In a sweeping robot's cleaning head, a roller throws litter forward into a drawer-like tray. This plate carries the tray and leads the litter up to it. With y rearward and z from the floor, the roller's axis is at y −25, z 45 and its bristles reach 45 mm. The tray's underside slides sideways at z 41, between y −161.5 and −81, and weighs up to 2 kg full. The head's end plates are 466 mm apart, with M4 screws coming through them at y −122 and −98, z 28. The head's front wall has its inner face at y −165 and reaches down to z 37. A rubber flap, 26 mm wide, is to be glued ahead of the roller so that it hangs to about z 13. Grit and damp dust are normal; 2,000 are needed yearly.

The tray rubs on this plate each time it is emptied, so I use 2 mm steel with zinc plating rather than paint, which would wear through.

The flat lies with its top at z 41. At its rear edge it folds down by 63° into a 16 mm ramp, which ends about 5 mm clear of the bristles. The rubber flap is glued under the ramp.

The ramp is also the stiffener. Over the 466 mm between the end plates, a flat strip would sag about 2 mm under a 20 N tray. With the ramp, the section is some 35 times stiffer.

Two tabs, 42 mm wide, fold down against the end plates. Each has two 5.4 mm holes for M4 clinch nuts, since 2 mm of sheet is too thin for a thread. Away from the tabs the plate stops 7 mm short of each end plate.

The tabs measure 465 ± 0.5 mm over their outer faces. At 466 mm they would take all the room between the end plates, and a plate folded slightly long would have to be forced in. This size leaves 0.5 to 1.5 mm in all; the screws then draw the end plates against the tabs.

The part in build123d (millimetres):

```python
"""Guide plate."""

from math import copysign, cos, radians, sin
from build123d import *

HEAD_Y0 = -167
HEAD_T = 2
CHEEK_L = 240
CHEEK_R = -226
GUIDE_Z, GUIDE_Y, GUIDE_ANGLE, GUIDE_SCREWS = 41, -80, 63, ((-122, 28), (-98, 28))
CUT = Mode.SUBTRACT


def rounded_face(corners, radius, plane=Plane.XY):
    face = Face(Wire.make_polygon([Vector(*p) for p in corners]))
    return plane * (face.fillet_2d(radius, face.vertices()) if radius else face)


def at_x(x):
    return Plane.YZ.offset(x)


def at_y(y):
    return Plane.XZ.offset(-y)


def holes(plane, spots, diameter, reach=6):
    """Round holes through what lies within reach of the plane."""
    with BuildSketch(plane) as sketch:
        with Locations(*spots):
            Circle(diameter / 2)
    extrude(sketch.sketch, reach, both=True, mode=CUT)


def plate(plane, corners, thickness):
    """A flat plate on the plane. A corner is (x, y), or (x, y, radius)."""
    face = rounded_face([c[:2] for c in corners], 0)
    for x, y, radius in (c for c in corners if len(c) > 2):
        face = face.fillet_2d(radius, [face.vertices().sort_by_distance((x, y, 0))[0]])
    return Solid.extrude(plane * face, plane.z_dir * thickness)


def folded(plane, line, thickness, width):
    """Sheet folded along a middle line, inside radius one thickness, reaching width/2 to each side of the plane."""
    points = [Vector(*p) for p in line]
    ways = [(b - a).normalized() for a, b in zip(points, points[1:])]
    sides = [Vector(-w.Y, w.X) for w in ways]
    mitres = [sides[0], *((a + b) / (1 + a.dot(b)) for a, b in zip(sides, sides[1:])), sides[-1]]
    turns = [0, *(copysign(1, a.cross(b).Z) for a, b in zip(ways, ways[1:])), 0]
    faces = [[(*tuple(p + m * (s * thickness / 2))[:2], *([thickness * (1 if t == s else 2)] if t else [])) for p, m, t in zip(points, mitres, turns)] for s in (1, -1)]
    return plate(plane.offset(-width / 2), faces[0] + faces[1][::-1], width)


CLINCH = {4: (5.4, 7.9, 2), 5: (6.4, 8.7, 2), 6: (8.7, 11, 4), 8: (10.5, 12.7, 5.5)}  # self-clinching nuts by thread: shank, body, height
RAMP_L = 16
TAB_PLAY = 0.5  # between each tab and its end plate, until the screws close it: 465 +/- 0.5 over the tabs


def ramp():
    """The guide plate's ramp: origin at its bend, y down the slope, z toward the roller."""
    way = Vector(0, cos(radians(GUIDE_ANGLE)), -sin(radians(GUIDE_ANGLE)))
    return Plane(((CHEEK_L + CHEEK_R) / 2, GUIDE_Y, GUIDE_Z - 1), x_dir=(1, 0, 0), z_dir=(0, -way.Z, way.Y))


z, end = GUIDE_Z - 1, ramp().from_local_coords((0, RAMP_L, 0))
with BuildPart() as guide:
    add(folded(at_x(end.X), [(HEAD_Y0 + 2.5, z), (GUIDE_Y, z), (end.Y, end.Z)], HEAD_T, CHEEK_L - CHEEK_R - 14))
    left, right = CHEEK_L - TAB_PLAY - 1, CHEEK_R + TAB_PLAY + 1  # middles of the tabs' sheet
    add(folded(at_y(-110), [(right, 21), (right, z), (left, z), (left, 21)], HEAD_T, 42))
    holes(Plane.YZ, GUIDE_SCREWS, CLINCH[4][0], reach=300)

result = guide.part
```
